The elbow reducer of a robot arm takes its drive from a 20-tooth motor pulley over a 5 mm pitch HTD belt, 9 mm wide. The pulley asked for here sits on the reducer's input shaft and slows it to two thirds of motor speed, so to 4,000 rpm at most. Take the shaft's shoulder, 14.9 mm in diameter with a 0.3 mm chamfer on its edge, as the datum. From it a 13.98 mm seat runs outward for 12.5 mm, with a flat 0.5 mm deep that starts 1 mm out. The belt's middle is 5.5 mm out, and a plastic cover closes the space at 16 mm. The motor pulley guards the belt's inner edge; the outer edge is open. Peak torque is about 3 N m, reversing. The pulley must come off from outside without a puller. The firm builds 300 arms a year, with one in each.

A 20-tooth driver and a ratio of 1.5 call for 30 teeth. The pitch radius is 23.87 mm, so 3 N m puts 126 N on the belt.

The shoulder sets the place along the shaft: the toothed end goes against it. The bore's chamfer opens to 14.6 mm and the shoulder's flat ends at 14.3 mm, so chamfer rests on chamfer and the pulley sits 0.15 mm further in than the figures below, which the belt's room on each side covers. With a face of 11 mm the belt's middle falls 5.5 mm out, and the 9 mm belt has 1 mm to spare on each side. The one flange, 1.5 mm thick and 51.6 mm across, lies outside, where nothing else guards the belt. The pulley ends at 12.5 mm, flush with the seat and 3.5 mm inside the cover.

It is turned from 6061-T6, toothed on the mill and anodised. The H7 bore slides on by hand. Two M5 set screws then lock it, one on the flat and one 96° away, each down a groove. The threads stop 10 mm from the bore, with a 5.5 mm clearance hole beyond. The shaft has only one flat so far, though, and on the round seat the second screw raises a burr that can jam the bore, which has only 0.02 to 0.04 mm of play. As things stand, then, the pulley may need a puller. Before it is made, the shaft must get a second flat under that screw, and the shaft's designer is asked for it: 96° anticlockwise from the first as seen from outside. Like the first it is 0.5 mm deep and runs from 1 mm out to the seat's end. The burr then stays below the round, and with both screws backed off the pulley slides off by hand.

The part in FreeCAD (millimetres):

```python
"""J3 (elbow) reducer pulley. The belt's middle is z = 0 and outward is -z: the toothed end, at z = 5.5, goes against the shaft's shoulder."""

import FreeCAD as App
import Part
from FreeCAD import Vector
from math import acos, cos, degrees, pi, radians, sin

# HTD 5M
pitch, line, depth, groove, tip = 5, 0.57, 2.1, 1.6, 0.5
flange, guard, screw, mouth = 1.5, 2.5, 5, 5.5

teeth, face, bore = 30, 11, 14 / 2


def polar(r, angle):
    return Vector(r * cos(radians(angle)), r * sin(radians(angle)), 0)


def tooth_outline(r, z):
    """HTD: round roots, and flanks that open out into rounded tips."""
    groove_at, tip_at = r - depth + groove, r - tip
    # angle between the centres of a groove and of the tips beside it
    turn = degrees(acos((groove_at**2 + tip_at**2 - (groove + tip) ** 2) / (2 * groove_at * tip_at)))
    step = 360 / teeth
    edges = []
    for i in range(teeth):
        a = i * step
        centre = polar(groove_at, a)
        flanks = []
        for side in (a - turn, a + turn):
            tip_centre = polar(tip_at, side)
            outer = polar(r, side)
            inner = centre + (tip_centre - centre) * (groove / (groove + tip))
            middle = tip_centre + (outer + inner - tip_centre * 2).normalize() * tip
            flanks.append((outer, middle, inner))
        (outer_1, middle_1, inner_1), (outer_2, middle_2, inner_2) = flanks
        edges += [
            Part.Arc(outer_1, middle_1, inner_1).toShape(),
            Part.Arc(inner_1, polar(r - depth, a), inner_2).toShape(),
            Part.Arc(inner_2, middle_2, outer_2).toShape(),
            Part.Arc(outer_2, polar(r, a + step / 2), polar(r, a + step - turn)).toShape(),
        ]
    sketch = Part.Face(Part.Wire(edges))
    sketch.translate(Vector(0, 0, z))
    return sketch


r = round(teeth * pitch / (2 * pi) - line, 2)
top, low, c = face / 2, -face / 2 - flange, 0.3

part = Part.makeCylinder(r + guard, flange, Vector(0, 0, low))
part = part.fuse(tooth_outline(r, -top).extrude(Vector(0, 0, face))).removeSplitter()

profile = [(0, low), (bore + c, low), (bore, low + c), (bore, top - c), (bore + c, top), (0, top), (0, low)]
section = Part.Face(Part.makePolygon([Vector(0, y, z) for y, z in profile]))
part = part.cut(section.revolve(Vector(0, 0, 0), Vector(0, 0, 1), 360))

# Two radial holes, each down a groove: the first meets the shaft's flat, the second the flat that the shaft has yet to get, about a quarter turn on.
# A tapped hole is drawn at its major diameter.
for angle in (0, -360 / teeth * round(teeth / 4 + 0.3)):
    for d, start in ((screw, bore / 2), (mouth, bore + 2 * screw)):
        part = part.cut(Part.makeCylinder(d / 2, r + 1 - start, polar(start, angle), polar(1, angle)))

result = part
Part.show(result)
```
